- Identifies the type of a small pneumatic clamp cylinder once it is on a fixture.
- Sticks to one long face of the body: hard-anodised aluminium, flat over 33 mm of width and 83 mm of length.
- No screws, ports or other parts share that face.
- Coolant splash, oil and wiping with rags; no load.
- Applied by hand after the leak test.
- 4,000 a year.

Wiping and coolant rule out paper, so the label is self-adhesive PET film. At 0.1 mm thick it gives a rag little edge to catch. It measures 16 x 26 mm, about half the width of the flat, so a label set slightly askew by hand still lies wholly on the face. The corners have a 1 mm radius because square ones lift first. A steel-rule die cuts the outline in one stroke.

CAD program (build123d, mm):

```python
"""Label."""

from build123d import *

LABEL_W, LABEL_L, LABEL_T, LABEL_R = 16, 26, 0.1, 1

with BuildPart() as label:
    with BuildSketch():
        RectangleRounded(LABEL_W, LABEL_L, LABEL_R)
    extrude(amount=LABEL_T)

result = label.part
```
